- Front, screen slope and deck of a benchtop spin coater's case, wiped clean of solvents; 300 a year.
- Datum: middle of its lower front edge; y rearward, z up, mm.
- Stands on the base, 255 wide. Side walls close both ends, their top edges rounded R20; the rear panel lies at y 310.5.
- Lid: underside at z 153, 1.5 above the deck. Its front edge slopes 33° from upright, in line with the hood's slope, which meets the deck at y 52.6.
- Touch screen: bezel behind the slope, its bevel 101×60 at the outside, centred 47.5 up from the slope's foot.
- Drip well: rim Ø198 outside, at (0,181), joined tightly all round. A bowl's flange, Ø215, rests on the deck over it.
- Two lid hinges: M3 screws at x ±51/±74/±97, y 300, into a rail beneath.
- A magnet in the lid works a reed switch under the deck.
- The lid's 14 N rest on the deck.

Front, slope and deck are one folded sheet, so no seam crosses the face where solvent runs down. It is laser-cut, bent twice, and powder coated once its neighbours are welded on.

The magnet must act through the deck, and a steel sheet would screen the reed switch. Aluminium does not. Alloy 5052 welds well and bends to an inner radius of 2 mm, equal to the sheet's thickness.

The front rises 70.5 mm, bends by 33° into the slope and by 57° into the deck, which brings the slope in line with the lid's edge. The screen opening of 101 x 60 mm ends at the bezel's bevel. It stays 16 mm or more from both bends, so that they do not distort it.

The deck's hole is 198.4 mm, a gap of 0.2 mm round the well's rim for welding. The bowl's flange covers the joint and still rests on 8.3 mm of deck all round. Hinge holes of 4 mm leave play over the rail's M3 threads.

CAD program (OpenSCAD, mm):

```openscad
// Hood. Front, slope and deck. Origin: the middle of its lower front edge.

$fn = 96;

WIDTH = 255;
DEPTH = 312;
HEIGHT = 199;
EDGE_R = 20;  // the four long edges
FOOT_H = 9;
SEAM_Z = 36;  // the hood stands on the base here
KNEE_Z = 106.5;  // the front begins to slope here
SLOPE = 33;  // from upright
DECK_Z = 187.5;
DECK_W = 252;
AXIS_Y = 181;  // spindle, bowl and window
STEEL_T = 1.5;  // base, rear panel and brackets, and their inner bend radius
HOOD_T = 2;  // aluminium, which passes the lid magnet's field
HOOD_BEND = 2;  // inner radius of the two creases
BACK_Y = DEPTH - STEEL_T;  // the rear panel's inner face
CEILING_Z = DECK_Z - HOOD_T;
WIDE_M3 = 4;  // clearance hole over a thread that is welded in
SCREEN_UP = 47.5;  // its middle, up the slope from the knee
OPENING_W = 101;
OPENING_H = 60;
HINGE_X = 74;
HINGE_HOLE_Y = 16;
HINGE_HOLE_PITCH = 23;
HINGE_Y = DEPTH + 4;
WELL_D = 195;
WELL_T = 1.5;
DECK_HOLE = WELL_D + 2 * WELL_T + 0.4;  // the well's rim is welded into it
eps = 0.1;
SHOULDER_GAP = 0.002;  // keeps the shoulders just below the deck's inner face

// The sloped front's outer face at height z.
function slope_y(z) = (z - KNEE_Z) * tan(SLOPE);

HINGE_SCREWS = [for (s = [-1, 1], k = [-1, 0, 1]) [s * HINGE_X + k * HINGE_HOLE_PITCH, HINGE_Y - HINGE_HOLE_Y]];

// On the slope's inner face, z outward.
module on_screen() {
    translate([0, 0, KNEE_Z - SEAM_Z])
        rotate([90 - SLOPE, 0, 0])
            translate([0, SCREEN_UP, -HOOD_T])
                children();
}

// The case seen from the front.
module case_section() {
    translate([0, (FOOT_H + HEIGHT) / 2])
        offset(r = EDGE_R)
            square([WIDTH - 2 * EDGE_R, HEIGHT - FOOT_H - 2 * EDGE_R], center = true);
}

// The hood seen from the right. It runs on past the seam and the back.
module hood_profile(inset = 0) {
    bend = HOOD_BEND + HOOD_T;
    over = 20;
    deck = DECK_Z - SEAM_Z;
    offset(r = bend - inset)
        offset(delta = -bend)
            polygon([
                [0, -over],
                [BACK_Y + over, -over],
                [BACK_Y + over, deck],
                [slope_y(DECK_Z), deck],
                [0, KNEE_Z - SEAM_Z]
            ]);
}

// The bent sheet, from the seam up and as far as the rear panel.
module sheet_section() {
    intersection() {
        difference() {
            hood_profile();
            hood_profile(HOOD_T);
        }
        translate([-1, 0])
            square([BACK_Y + 1, HEIGHT]);
    }
}

// The hood seen from the front: its edges follow the sides.
module front_section() {
    intersection() {
        translate([0, -SEAM_Z])
            case_section();
        square([2 * WIDTH, 2 * (CEILING_Z - SEAM_Z - SHOULDER_GAP)], center = true);
    }
    square([DECK_W, 2 * HEIGHT], center = true);
}

module hood() {
    difference() {
        intersection() {
            rotate([90, 0, 90])
                linear_extrude(2 * WIDTH, center = true)
                    sheet_section();
            rotate([90, 0, 0])
                linear_extrude(2 * DEPTH, center = true)
                    front_section();
        }
        on_screen()
            cube([OPENING_W, OPENING_H, 4 * HOOD_T], center = true);
        translate([0, AXIS_Y, CEILING_Z - SEAM_Z - eps])
            cylinder(d = DECK_HOLE, h = HOOD_T + 2 * eps, $fn = 360);
        for (p = HINGE_SCREWS)
            translate([p[0], p[1], CEILING_Z - SEAM_Z - eps])
                cylinder(d = WIDE_M3, h = HOOD_T + 2 * eps);
    }
}

hood();
```
